- Job: hold the rubber bumper that ends a linear axis's travel on a bench robot.
- It stands on a flat face of a welded frame of 3 mm mild steel sheet. That face is the datum.
- At one post, a motor's opening in the sheet runs 2 mm under a corner of the foot, on the side away from the bumper, and the head of a motor screw lies 1 mm from one of the 8 mm sides.
- The bumper is 8 mm across, with an M3 stud 5 mm long. Its axis is parallel to the face and 16 mm above it.
- Some posts take the bumper on one side, some on the other.
- Load: 780 N along the bumper's axis in a full-speed crash, with no lasting bend.
- The moving carriage passes over the post 21 mm above the face.
- Along the axis, 10 mm is free behind the bumper.
- Indoor use; the frame is painted as a whole.
- 1,600 a year.

The crash decides the section. With 780 N at 16 mm, the foot sees 12.5 N m. A bar 8 mm thick along the load and 10 mm wide has a section modulus of 107 mm³, so the stress is 117 MPa, half the yield of S235. At 6 mm thick it would be 208 MPa, too close to yield for a welded foot.

S235 flat bar welds straight to the frame and needs only a saw cut to length and one tapped hole. A 3 mm fillet across the 10 mm on the bumper's side is enough: 12.5 N m over 8 mm pulls it with 1,560 N, which with the 780 N of shear makes 82 MPa in its throat. The post beside the motor gets that fillet only, as a bead all round would run into the motor's opening and under the screw's head. The 20 mm length ends level with the bumper's upper edge and stays 1 mm under the passing carriage. The 10 mm width backs the whole 8 mm bumper.

The M3 thread goes right through the 8 mm, which holds the full 5 mm stud and lets the same post serve either end of the travel.

The part in CadQuery (millimetres):

```python
"""Stop post."""

import cadquery as cq

M3 = 3
STOP_SIZE, STOP_HOLE_Z = (8, 10, 20), 16  # a crash at full speed, 780 N, bends it to 117 MPa

stop = cq.Workplane("XY").box(*STOP_SIZE, centered=(True, True, False))
drill = cq.Workplane("YZ").center(0, STOP_HOLE_Z).circle(M3 / 2).extrude(STOP_SIZE[0], both=True)

result = stop.cut(drill)
```
